Design the shaft of a small drone motor that runs at about 46,000 rpm with the propeller underneath. Heights are in mm from the lower bearing's bottom face, up positive.

Two bearings of 3 bore sit at 0 to 3 and 5.9 to 8.9, with a spacer between their inner rings, which are 4.3 across. An M2 x 3 cap screw from above must clamp these rings, and undoing it must let the rotor drop out.

The rotor's cap has a 2.0 bore from -3.6 to -0.5 and is fixed there for good. Below it the propeller's hub, 7.5 high, has a 1.56 bore to be centred. The propeller's own screws take its torque into the cap. Thrust is 5.8 N upward. 6,000 a year.

Running true at this speed needs a hard, ground journal, so the shaft is turned from 420 stainless steel, tapped, hardened and ground.

The journal is 2.99 mm, so it slides out of the 3 mm bearings. It ends at 8.6 mm, 0.3 mm short of the upper ring's top. The screw head therefore bears on the ring and not on the shaft, and 2.7 mm of thread is engaged. The thread is 4 mm deep and leaves 0.5 mm of wall.

A collar 4.3 mm across and 0.5 mm thick matches the inner ring. Thrust pushes the cap up against it: 5.8 N over 11 mm² is 0.5 MPa, and the press fit need not hold it.

The cap's seat is 2.015 mm, a 0.015 mm press, with a taper to start it. The tip is 1.5 mm and stands 3.2 mm out of the cap, which centres the propeller but carries no torque.

A grinding wheel can't cut a sharp corner at the collar, and the radius it leaves could hold the ring or the cap off. The journal and the seat therefore each have a relief groove beside the collar, 0.3 mm wide and 0.1 mm deep, turned before hardening. Its corner is rounded by 0.1 mm against cracks, and the rounding stays below the ground surface. The grooves leave necks of 2.79 mm and 1.815 mm, and 2.3 mm of full seat for the press.

The model, in FreeCAD:

```python
"""Motor shaft. The lower bearing's bottom face, the brief's zero, is at z = 17.6 (TUBE_Z); up is +z."""

import math

import FreeCAD as App
import Part
from FreeCAD import Vector

M2 = 2
M2_CORE = 1.6
M2_PITCH = 0.4
TUBE_Z = 17.6
BEARING_BORE = 3
CAP_Z = 14
CAP_FLOOR_Z = 17.1
SHAFT_TIP_D, SHAFT_TIP_Z, SHAFT_SEAT_D = 1.5, 10.8, 2
SHAFT_PRESS = 0.015
JOURNAL_PLAY = 0.01
RELIEF_W, RELIEF_DEPTH = 0.3, 0.1  # grooves beside the collar, where the grinding wheel runs out
SHAFT_END_Z, SHAFT_THREAD_L, RACE_D = 26.2, 4, 4.3


def polygon(points):
    """A face in the XZ plane through the (x, z) points; a third number in a point rounds that square corner."""
    corners = [Vector(point[0], 0, point[1]) for point in points]
    edges = []
    ends = []  # where each corner starts and stops
    for i, point in enumerate(points):
        corner = corners[i]
        if len(point) == 3:
            radius = point[2]
            back = (corners[i - 1] - corner).normalize() * radius
            ahead = (corners[(i + 1) % len(corners)] - corner).normalize() * radius
            middle = corner + (back + ahead) * (1 - math.sqrt(0.5))
            ends.append((corner + back, corner + ahead))
            edges.append([Part.Arc(corner + back, middle, corner + ahead).toShape()])
        else:
            ends.append((corner, corner))
            edges.append([])
    outline = []
    for i in range(len(points)):
        outline += edges[i]
        outline.append(Part.LineSegment(ends[i][1], ends[(i + 1) % len(ends)][0]).toShape())
    return Part.Face(Part.Wire(outline))


def turned(points):
    """A solid of revolution about z through (r, z) points."""
    return polygon(points).revolve(Vector(0, 0, 0), Vector(0, 0, 1), 360)


JOURNAL_D = BEARING_BORE - JOURNAL_PLAY  # the bell slides out when its end screw is undone
SHAFT_PROFILE = [(0, SHAFT_TIP_Z), (SHAFT_TIP_D / 2 - 0.15, SHAFT_TIP_Z), (SHAFT_TIP_D / 2, SHAFT_TIP_Z + 0.15), (SHAFT_TIP_D / 2, CAP_Z + 0.1), ((SHAFT_SEAT_D + SHAFT_PRESS) / 2, CAP_Z + 0.5),
                 ((SHAFT_SEAT_D + SHAFT_PRESS) / 2, CAP_FLOOR_Z - RELIEF_W), ((SHAFT_SEAT_D + SHAFT_PRESS) / 2 - RELIEF_DEPTH, CAP_FLOOR_Z - RELIEF_W + RELIEF_DEPTH),
                 ((SHAFT_SEAT_D + SHAFT_PRESS) / 2 - RELIEF_DEPTH, CAP_FLOOR_Z, RELIEF_DEPTH), (RACE_D / 2, CAP_FLOOR_Z), (RACE_D / 2, TUBE_Z), (JOURNAL_D / 2 - RELIEF_DEPTH, TUBE_Z, RELIEF_DEPTH),
                 (JOURNAL_D / 2 - RELIEF_DEPTH, TUBE_Z + RELIEF_W - RELIEF_DEPTH), (JOURNAL_D / 2, TUBE_Z + RELIEF_W), (JOURNAL_D / 2, SHAFT_END_Z - 0.15),
                 (JOURNAL_D / 2 - 0.15, SHAFT_END_Z), (0, SHAFT_END_Z)]

core_l = SHAFT_THREAD_L + 2 * M2_PITCH
shaft = turned(SHAFT_PROFILE)
shaft = shaft.cut(Part.makeCylinder(M2 / 2, SHAFT_THREAD_L, Vector(0, 0, SHAFT_END_Z - SHAFT_THREAD_L)))
shaft = shaft.cut(Part.makeCylinder(M2_CORE / 2, core_l, Vector(0, 0, SHAFT_END_Z - core_l)))

result = shaft
Part.show(result)
```
